- A fixed stop at the front of each side frame in a rack console. The drawn-out display and keyboard lock against its front face, and it holds up the front of the ledge that carries the keyboard slide.
- Datum: x = 0 on the mounting wall, negative towards the unit's middle; y = 0 at the M4 screws; z = 0 on the ledge.
- Wall: two M4 screws at z 7.8 and 29.8.
- Ledge, 1.5 thick: one M3 screw, 4 long, from below at x = -6.5, y = 0, pulling with up to 543 N.
- Display catch: lands at x -1.4 to -0.6, z 18 to 30, with 17 N. Pressed in, it passes inside x = -5.6.
- Keyboard latch: nose reaches x = -7.2 at z 9.1 to 10.6.
- Keep clear: keyboard slide from x = -11.5 inwards; display support above z = 12.5 from x = -7.7 inwards; display slide from y = 6.5 back.
- 4,000 a year, left and right.

The two catches land at different depths, so the block is an L: a thin post for the display's catch and a thick foot for the keyboard's latch.

The post is 4.5 thick. The catch lands about 3 in from its edge, and passes 1.1 clear when pressed. The foot is 10 thick and 11 high. It overlaps the latch's nose by 2.8, and stays under the display support and beside the keyboard slide.

Bright bar of 11SMnPb30, 10 x 12, already has the foot's section. It is sawn to 35.6, one step is milled, and three holes are drilled and tapped; then it is zinc-plated. This steel cuts fast and holds the threads: the M3 screw enters 2.5, and with half of that length in metal, 543 N shears the block's thread with 543 / (π × 3 × 2.5 / 2) = 46 MPa, where the steel bears about 200. The screw itself is pulled with 543 / 5.0 = 109 MPa.

The M3 hole is blind, 4.5 deep, and ends 1.3 below the lower M4 hole that crosses over it. The block is symmetrical front to back, so turned half round it fits the other side.

The model, in CadQuery:

```python
"""Positioning block. Drawn out, the display's catch drops in front of its post, and the keyboard latch in front of its foot."""

import cadquery as cq

M3 = 3
M4 = 4
MID = 21.8
EAR_T = 2
EAR_LEG = 33.6
EAR_END = 37
FRAME_X = 216
FRAME_T = 1.5
FRAME_Z = (1.5, 42.6)
FRAME_IN = FRAME_X - FRAME_T
BLOCK_T, BLOCK_Y, FOOT_T, FOOT_Z = 4.5, (25, EAR_END), 10, (FRAME_Z[0] + FRAME_T, 14)

EAR_SCREWS = [(0, MID + z - FOOT_Z[0]) for z in (-11, 11)]
FOOT_SCREWS = [(206 - (FRAME_IN - EAR_T), 0)]  # they hang the ledge's front end on the block

BLOCK_H, FOOT_H, FOOT_TAP = MID + EAR_LEG / 2 - FOOT_Z[0], FOOT_Z[1] - FOOT_Z[0], 4.5

stop = (
    cq.Workplane("XZ")
    .polyline([
        (0, 0),
        (0, BLOCK_H),
        (-BLOCK_T, BLOCK_H),
        (-BLOCK_T, FOOT_H),
        (-FOOT_T, FOOT_H),
        (-FOOT_T, 0),
    ])
    .close()
    .extrude((BLOCK_Y[1] - BLOCK_Y[0]) / 2, both=True)
)

ear_holes = cq.Workplane("YZ").pushPoints(EAR_SCREWS).circle(M4 / 2).extrude(-2 * FOOT_T)
foot_hole = cq.Workplane("XY").pushPoints(FOOT_SCREWS).circle(M3 / 2).extrude(FOOT_TAP)

result = stop.cut(ear_holes).cut(foot_hole)
```
